- Lever by which an air cylinder swings the hinged suction plate of a robot hand through 90 degrees.
- Datum: the hinge axis, with the plate hanging below it and its cups facing forward.
- The cylinder's pin, 16 mm in diameter, lies 50 mm behind the axis and 50 mm above it. Its fork is 16.2 mm wide inside.
- The plate's flat back is 4 mm forward of the axis. On its centre line are M6 threads 89.5, 148 and 214 mm below the axis. They begin 8 mm under the back, beneath a lid with clearance holes, and are 14 mm deep.
- Force at the pin: up to 2.2 kN, both ways, some 300 times an hour. It stays nearly level while the plate swings from hanging to level.
- Dusty dock, no regular greasing.
- Yearly need: 50.

The fork sets the thickness: 15 mm leaves 0.6 mm a side. From there it is a flat lever standing on edge against the plate's back, cut from S355 steel by laser, then faced, drilled and reamed, and painted against rust with the eye's bore left bare.

The eye is bored 18 mm for a composite bush, 15 mm long, that runs dry. It sees 2,200 / (16 x 15) = 9 MPa.

The foot is 60 mm deep, and three M6 x 80 screws pass through it into the plate, where they hold on 12 mm of thread. The weakest section is at the top screw, where the hole leaves 8.4 mm of thickness. There, with the plate hanging, 2,200 N x 139.5 mm gives about 61 MPa, and the hole's edge raises that some 2.2 times, to 134 MPa. That is too much for 6061-T6, which bears about 97 MPa over very many reversals and could crack there in time. Hence the S355 steel: it bears close to 200 MPa. The arm weighs 1.8 kg, which is 1.2 kg more than in aluminium. The same screw is pulled with about 3.3 kN, which its preload covers.

Above the foot the arm narrows toward the eye as the bending falls.

The model, in CadQuery:

```python
"""Crank arm, of S355 steel, drawn lying flat: x points forward, y up, and z through its thickness. The hinge axis runs along z through x = 80, y = -160."""

import cadquery as cq

CLEAR = {6: 6.6}

CUP_H = 49
LIP_Z = -245
ROW_PITCH = 66
MANIFOLD_T = 24
LID_T = 6.35
GASKET_T = 1.6
LID_TOP = MANIFOLD_T + GASKET_T + LID_T
SWING_ROWS = 3
HINGE_X, HINGE_Z, CRANK = 80, -160, 50
SWING_X, SWING_Z = HINGE_X + HINGE_Z - LIP_Z - CUP_H, -440
CRANK_T = 15


def webs(rows):
    return [7.5, *(ROW_PITCH * k for k in range(1, rows)), ROW_PITCH * rows - 7.5]


ARM_BACK = SWING_X - LID_TOP
ARM_SCREW_Z = [SWING_Z + x for x in webs(SWING_ROWS)[1:]]
CRANK_X, CRANK_Z = HINGE_X - CRANK, HINGE_Z + CRANK
EYE_R = 17
PIVOT_BUSH = (18, 15)
ARM_END = min(ARM_SCREW_Z) - 12
CRANK_DEPTH = 60

# (x, y), or (x, y, radius) where the corner is rounded
CRANK_PLAN = [
    (ARM_BACK - CRANK_DEPTH, ARM_END, 4),
    (ARM_BACK, ARM_END),
    (ARM_BACK, -215, 20),
    (CRANK_X + EYE_R - 4, CRANK_Z + EYE_R, 14),
    (CRANK_X - EYE_R, CRANK_Z + EYE_R, 16),
    (CRANK_X - EYE_R, CRANK_Z - 20, 20),
    (ARM_BACK - CRANK_DEPTH, -232, 20),
]

plate = cq.Workplane("XY").polyline([p[:2] for p in CRANK_PLAN]).close().extrude(CRANK_T)
for p in CRANK_PLAN:
    if len(p) > 2:
        corner = cq.selectors.NearestToPointSelector((p[0], p[1], CRANK_T / 2))
        plate = plate.edges(corner).fillet(p[2])

# Clearance holes for the arm's screws
screws = (
    cq.Workplane("YZ", origin=(ARM_BACK - CRANK_DEPTH, 0, CRANK_T / 2))
    .pushPoints([(z, 0) for z in ARM_SCREW_Z])
    .circle(CLEAR[6] / 2)
    .extrude(CRANK_DEPTH)
)

pin = cq.Workplane("XY").center(CRANK_X, CRANK_Z).circle(PIVOT_BUSH[0] / 2).extrude(CRANK_T)

result = plate.cut(screws).cut(pin)
```
